A ring is wanted to hold 42 magnets round the outside of a motor's core and close their magnetic circuit. It turns at up to 1,000 rpm and is the visible outside of the motor, used indoors. We build 1,000 a year.

Measure downward from the underside of the cap's rim, which the ring meets. The cap's spigot, 104.94 mm across, reaches down 5.5 mm inside the ring. The magnets lie between 4.5 and 29.5 mm. Their outer faces are at 52.47 mm radius and they will be bonded. Each is 5.4 mm wide and sends about 1 T into the ring, with poles alternating.

The fixed base has a step at 32.4 mm, which the ring must not touch, and a lip 104.4 mm across that rises inside it to 30.5 mm. The outside may be up to 112 mm; the cap's rim will follow it.

The flux of each magnet splits and returns through the ring to both neighbours, so the ring must be magnetic steel and thick enough not to saturate. Half a magnet's flux in a 2 mm wall gives 1 T × 2.7 / 2 = 1.35 T, which mild steel carries well. That makes the outside 109 mm.

I turn it from S235 tube, both diameters in one chucking, so that the wall is even and the ring runs true. The outside is painted against rust.

The bore is 105 mm, which leaves 0.03 mm all round for glue on the spigot and the magnets. It also leaves 0.3 mm round the base's lip.

At 32 mm high the ring runs 0.4 mm above the base's step. The bore is chamfered at both ends, 0.4 mm where the cap enters.

CAD program (CadQuery, mm):

```python
"""Rotor ring. Steel yoke behind the magnets. z runs up from the ring's lower end; the cap's rim meets it at z = 32."""

import cadquery as cq

BODY_R = 109 / 2
HEIGHT = 49
ROTOR_H = 33
RIM_H = 1
EDGE = 0.4
LEAD_IN = 0.3
SEAM_EDGE = 0.15
RING_Z = HEIGHT - ROTOR_H
RIM_Z = HEIGHT - RIM_H
CORE_R = 100 / 2
AIR_GAP = 0.5
MAGNET_T = 2
MAGNET_R = CORE_R + AIR_GAP
RING_BORE_R = MAGNET_R + MAGNET_T

height = RIM_Z - RING_Z
ring = (
    cq.Workplane("XY")
    .circle(BODY_R)
    .circle(RING_BORE_R)
    .extrude(height)
    .edges(cq.selectors.RadiusNthSelector(-1))
    .chamfer(SEAM_EDGE)
    .faces("<Z")
    .edges(cq.selectors.RadiusNthSelector(0))
    .chamfer(LEAD_IN)
    .faces(">Z")
    .edges(cq.selectors.RadiusNthSelector(0))
    .chamfer(EDGE)
)

result = ring
```
